We need a rim for a foam-filled tyre, 229 in diameter, which can't be stretched over a flange or blown onto its seat. Two of these parts make a rim; a robot has four rims, so 1,200 parts a year.

Datum is the tyre's middle plane. The beads are moulded with a 101 bore and measure 60 over their flat outer faces, which reach out to 129 in diameter. They should be squeezed to 56, because that grip alone passes 13 N m of peak torque.

The rim bolts to the end of a drum, 84 in diameter, whose face lies 4 inboard of the datum and which runs on inboard from there. The drum has a 39.9 spigot 7 long, four M5 threads on a 56 circle and, at 45° to them, clearance for four M6 screws on a 68 circle. A drop puts 880 N on the tyre. Expect sewage and grit.

The tyre won't go over a flange, so the rim splits on its middle plane and each half enters from its own side. Both halves are the same piece, turned from a sawn 6061-T6 disc and anodised.

The bead seat is 102, which stretches the 101 beads by 1. The flange starts 28 from the joint, so two halves close to 56 and press each bead in by 2. It stands out to 128, nearly the whole height of the flat bead face.

The disc is 4 thick, which puts the joint on the tyre's middle when one half sits on the drum. Bolted together the two discs make 8. The barrel's wall is 3, so its inside is 96, narrowing to 92 at the disc, and clears the drum by at least 4. A 40 bore takes the spigot. Four holes for M5 and four for M6 are drilled in a jig, so any two halves line up.

The model, in CadQuery:

```python
"""Rim half."""

import cadquery as cq

BEAD_D, FLANGE_D, RIM_W, RIM_WALL, RIM_DISC, RIM_BORE = 102, 128, 56, 3, 4, 40  # bead seat of a 4-inch rim
WHEEL_SCREW_R, RIM_SCREW_R = 34, 28
CLEAR = {2: 2.4, 2.5: 2.9, 3: 3.4, 4: 4.5, 5: 5.5, 6: 6.6}

RIM = [(RIM_BORE / 2 + 0.5, 0), (BEAD_D / 2 - 1, 0), (BEAD_D / 2, 1), (BEAD_D / 2, RIM_W / 2), (FLANGE_D / 2 - 1, RIM_W / 2), (FLANGE_D / 2, RIM_W / 2 + 1), (FLANGE_D / 2, RIM_W / 2 + RIM_WALL - 0.5),
       (FLANGE_D / 2 - 0.5, RIM_W / 2 + RIM_WALL), (BEAD_D / 2 - 1, RIM_W / 2 + RIM_WALL), (BEAD_D / 2 - RIM_WALL, RIM_W / 2 + 1), (BEAD_D / 2 - RIM_WALL, RIM_DISC + 2),
       (BEAD_D / 2 - RIM_WALL - 2, RIM_DISC), (RIM_BORE / 2 + 0.5, RIM_DISC), (RIM_BORE / 2, RIM_DISC - 0.5), (RIM_BORE / 2, 0.5)]

rim = (
    cq.Workplane("XZ")
    .polyline(RIM)
    .close()
    .revolve(360, (0, 0, 0), (0, 1, 0))
    .copyWorkplane(cq.Workplane("XY", origin=(0, 0, RIM_DISC)))
    .polarArray(WHEEL_SCREW_R, 45, 360, 4)
    .hole(CLEAR[6], RIM_DISC)
    .copyWorkplane(cq.Workplane("XY", origin=(0, 0, RIM_DISC)))
    .polarArray(RIM_SCREW_R, 0, 360, 4)
    .hole(CLEAR[5], RIM_DISC)
)

result = rim
```
